This piece holds a catch in a side window of a power supply's case, springs it outwards, and lets a thumb at the front draw it in. Datum: x inwards from the left wall's inner face, y back from the front face, z up from the underside, in mm.

- Wall: 2.5 mm rivet holes at y 31.5 and 39.5, z 34.5.
- Catch: its foot fills x 0 to 0.8; its 1.8 mm pins are at y 13.8 and 17.8, z 33.4. At y 13 it must come in by at least 2.5.
- Thumb tab: it sits ahead of y −4, on a 2.2 mm screw from behind at x 8.2, z 33.8.
- The way out: a notch in the front panel, x 4.3 to 16.7, z 38.0, under a lid at 39.6. The notch's end stops the stroke.
- Mains inlet: from x 4.6, up to z 26, back to y 16.

The bay pushes the catch rearwards with 150 N. Release force is under 15 N. One per module, 100,000 a year.

Hinge, spring and carrier can be one stamping of 0.7 mm stainless spring strip, 301. Its bends run in several directions, so the blank lies at 45° to the grain.

The stroke is 7.5°, or 0.131 rad. A leaf bending only between the rivet pad's front and the stiff part that carries the catch would have 6.5 mm: 0.7 x 0.131 / (2 x 6.5) x 190,000 = 1,340 MPa, above the yield of 965. So the arm leaves the pad's rear end and runs forward under it, past a slit. That gives 21 mm and 415 MPa on average; the slit's end sees more, an estimated 800, to be tested.

The arm is 10.5 high. The 150 N acts 13.15 above its middle, which bends it edgewise at 153 MPa; compression adds 20. The load also acts about 3.1 outboard of the arm's middle, which bends it flatwise at up to 150 x 3.1 / 0.86 = 540 MPa; the catch's foot, bearing on the wall, takes part of that. Together that is at most about 715, below the yield of 965. The arm steps 0.8 off the wall for the catch's foot. Ahead of y 21 the leaf is an L-section, so the catch and the strip to the tab move as one stiff piece. The web starts at y 11.2; at full stroke it passes the inlet by only about 0.1. Bend radii are four thicknesses.

CAD program (FreeCAD, mm):

```python
"""Latch leaf. A leaf that carries the catch, stiffened by a plate that leads out through the panel.

x = 0 is the middle of the case, so the left wall's inner face, the brief's datum, is at x = -37.2; y and z are as in the brief.
"""

import math

import FreeCAD as App
import Part
from FreeCAD import Vector

W = 76
T = 0.8  # sheet
PLAY = 0.1
IN = W / 2 - T  # inner face of a wall
RIVET_D = 2.5
LEAF_T, LEAF_R, LEAF_OFF = 0.7, 2.8, 0.8
LEAF_RIVETS, LEAF_RIVET_Z, PAD_Y, PAD_Z = (31.5, 39.5), 34.5, (27.5, 53), (30.5, 37.5)
ARM_Z, SLIT_Y = (15, 25.5), 42  # the springing arm leaves the pad's rear end and runs forward under it
ROOT_Y, PLATE_Y, PLATE_Z, PLATE_W, WEB_Y = 34, 21, 39.3, 7.5, 11.2
CATCH_Y = 12.3
CATCH_PINS = (1.5, 5.5)
CATCH_PIN_D = 1.8
WINDOW_Z = (30.4, 36.4)
THUMB_X = -29
THUMB_Y = -4
THUMB_Z = 33.8
WEB_X = -IN + LEAF_OFF + LEAF_T / 2
PLATE_X = WEB_X + LEAF_T / 2 + LEAF_R + 0.3

X, Y, Z = Vector(1, 0, 0), Vector(0, 1, 0), Vector(0, 0, 1)


def bent(normal, *points, t=LEAF_T, r=LEAF_R):
    """Section of bent sheet along a centre line."""
    line = [Vector(*point) for point in points]
    runs = [(b - a).normalize() for a, b in zip(line, line[1:])]
    normals = [normal.cross(run) for run in runs]
    radius = r + t / 2
    edges, starts, ends = [], [], []
    for side in (t / 2, -t / 2):
        start = line[0] + normals[0] * side
        starts.append(start)
        for p, a, b, m, n in zip(line[1:-1], runs, runs[1:], normals, normals[1:]):
            half = a.getAngle(b) / 2
            reach = radius * math.tan(half)
            inward = (b - a).normalize() * (radius / math.cos(half) - radius)
            bend_start = p - a * reach + m * side
            bend_middle = p + inward + (m + n).normalize() * side
            bend_end = p + b * reach + n * side
            edges.append(Part.LineSegment(start, bend_start).toShape())
            edges.append(Part.Arc(bend_start, bend_middle, bend_end).toShape())
            start = bend_end
        end = line[-1] + normals[-1] * side
        ends.append(end)
        edges.append(Part.LineSegment(start, end).toShape())
    edges.append(Part.LineSegment(*starts).toShape())
    edges.append(Part.LineSegment(*ends).toShape())
    return Part.Face(Part.Wire(Part.sortEdges(edges)[0]))


def patch(ys, zs, r=0):
    """Rectangle of leaf on the wall between two pairs of limits."""
    sheet = Part.makeBox(LEAF_T, ys[1] - ys[0], zs[1] - zs[0], Vector(-IN, ys[0], zs[0]))
    if not r:
        return sheet
    return sheet.makeFillet(r, [edge for edge in sheet.Edges if edge.BoundBox.XLength > LEAF_T / 2])


def edge_at(shape, x, y, z):
    return min(shape.Edges, key=lambda edge: edge.CenterOfMass.distanceToPoint(Vector(x, y, z)))


pad_x, plate, joggle = -IN + LEAF_T / 2, PLATE_Z - LEAF_T / 2, ROOT_Y + 4

# stepped off the wall to make room for the catch's foot
arm = bent(
    Z,
    (pad_x, SLIT_Y, ARM_Z[0]),
    (pad_x, joggle, ARM_Z[0]),
    (WEB_X, ROOT_Y + 1, ARM_Z[0]),
    (WEB_X, PLATE_Y, ARM_Z[0]),
).extrude(Z * (ARM_Z[1] - ARM_Z[0]))
pad = (
    patch(PAD_Y, PAD_Z, 1)
    .fuse(patch((joggle + 0.6, PAD_Y[1]), (ARM_Z[0], LEAF_RIVET_Z)))
    .cut(patch((PLATE_Y, SLIT_Y), (ARM_Z[1], PAD_Z[0]), 2.4))
)
web = bent(
    Y,
    (WEB_X, WEB_Y, ARM_Z[0]),
    (WEB_X, WEB_Y, plate),
    (PLATE_X + PLATE_W, WEB_Y, plate),
).extrude(Y * (PLATE_Y - WEB_Y))
latch = arm.fuse(pad).fuse(web).removeSplitter()
for radius, point in (
    (8, (WEB_X, WEB_Y, ARM_Z[0])),
    (2, (pad_x, PAD_Y[1], ARM_Z[0])),
    (2, (WEB_X, PLATE_Y, ARM_Z[1])),
):
    latch = latch.makeFillet(radius, [edge_at(latch, *point)])
thumb = bent(
    X,
    (PLATE_X, PLATE_Y, plate),
    (PLATE_X, THUMB_Y + LEAF_T / 2, plate),
    (PLATE_X, THUMB_Y + LEAF_T / 2, THUMB_Z - 3.4),
).extrude(X * PLATE_W)

rivet_holes = [
    Part.makeCylinder((RIVET_D + PLAY) / 2, LEAF_T, Vector(-IN, y, LEAF_RIVET_Z), X) for y in LEAF_RIVETS
]
pin_holes = [
    Part.makeCylinder(
        (CATCH_PIN_D + PLAY) / 2, LEAF_T, Vector(LEAF_OFF - IN, CATCH_Y + y, sum(WINDOW_Z) / 2), X
    )
    for y in CATCH_PINS
]
thumb_hole = Part.makeCylinder(2.4 / 2, 2 * LEAF_T, Vector(THUMB_X, THUMB_Y, THUMB_Z), Y)

result = latch.fuse(thumb)
for hole in [*rivet_holes, *pin_holes, thumb_hole]:
    result = result.cut(hole)
result = result.removeSplitter()
Part.show(result)
```
